Please hold a cord pulley over a slotted aluminium rail. There are four per machine, front and rear on both sides, so 40 a year.

Datum: the rail's top face, the centre line of its slot, and the pulley's axis.

- The axis is 40 mm above the rail, square to the slot. The pulley turns on an axle whose flat end, tapped M6, must seat 15 mm outboard of the slot line. The pulley's mid-plane is 14 mm inboard of it; its rim radius is 32 mm.
- The slot takes M6 nuts, but only on the side of the axis toward the rail's middle.
- A cover's wall stands 22.5 mm outboard of the slot line, and its roof 73.5 mm above the rail.
- The cord, 2 mm thick, turns through 90° with 25 N in it. From the pulley it runs straight down past the rail's top face, in the pulley's mid-plane and 24 mm from the axis, on the side away from the rail's middle. Your part must leave it free.
- A sliding lid, pushed with up to 30 N, must stop against your part 40 mm from the axis, toward the rail's middle. Its shoe slides on the rail and is 17 mm high.

An angle does the whole job: a foot on the rail and a wall for the axle. I laser-cut and fold it from 3 mm stainless, which needs only tumbling.

The wall's inner face is 15 mm outboard, where the axle seats, and its outer face 18 mm. The axle screw's head still fits inside the cover. The wall is 51 mm high, 11 mm above the axle.

The cord pulls down with 25 N about 30 mm inboard of the wall. That bends the fold with 750 N·mm over 80 x 3²/6 = 120 mm³, about 6 MPa.

The foot is 80 mm long, so its end stands exactly 40 mm from the axis and serves as the lid's stop. Its long edge ends 12 mm inboard of the slot line, which leaves 1 mm to the cord on its way down. It has four holes, 11 and 31 mm to either side of the axis. Each bracket uses only the two toward the rail's middle, but with both pairs one shape fits all four corners.

CAD program (FreeCAD, mm):

```python
"""Pulley bracket."""

import math

import FreeCAD as App
import Part
from FreeCAD import Vector

CLEAR = {4: 4.5, 5: 5.5, 6: 6.6, 8: 9, 10: 11, 12: 13}
BRACKET_T = 3
PULLEY_H = 40
BRACKET_L, BRACKET_OUT, BRACKET_HOLES = 80, 15, (11, 31)
X, Y, Z = Vector(1, 0, 0), Vector(0, 1, 0), Vector(0, 0, 1)
SIDES = (-1, 1)


def angle(x0, x1, ys, height, t):
    """A sheet with its outer face on z = 0 and a square flange up at x1; the inside radius is one thickness."""
    inner, outer = t, 2 * t
    bend = x1 - outer

    def point(x, z):
        return Vector(x, ys[0], z)

    def on_bend(radius):
        return point(bend + radius * math.sqrt(0.5), outer - radius * math.sqrt(0.5))

    section = Part.Wire([
        Part.LineSegment(point(x0, 0), point(bend, 0)).toShape(),
        Part.Arc(point(bend, 0), on_bend(outer), point(x1, outer)).toShape(),
        Part.LineSegment(point(x1, outer), point(x1, height)).toShape(),
        Part.LineSegment(point(x1, height), point(x1 - t, height)).toShape(),
        Part.LineSegment(point(x1 - t, height), point(x1 - t, outer)).toShape(),
        Part.Arc(point(x1 - t, outer), on_bend(inner), point(bend, t)).toShape(),
        Part.LineSegment(point(bend, t), point(x0, t)).toShape(),
        Part.LineSegment(point(x0, t), point(x0, 0)).toShape(),
    ])
    return Part.Face(section).extrude(Y * (ys[1] - ys[0]))


bracket = angle(-12, BRACKET_OUT + BRACKET_T, (-BRACKET_L / 2, BRACKET_L / 2), PULLEY_H + 11, BRACKET_T)
holes = [
    Part.makeCylinder(CLEAR[6] / 2, BRACKET_T, Vector(0, side * y, 0), Z)
    for side in SIDES for y in BRACKET_HOLES
]
holes.append(Part.makeCylinder(CLEAR[6] / 2, BRACKET_T, Vector(BRACKET_OUT, 0, PULLEY_H), X))
for hole in holes:
    bracket = bracket.cut(hole)

result = bracket
Part.show(result)
```
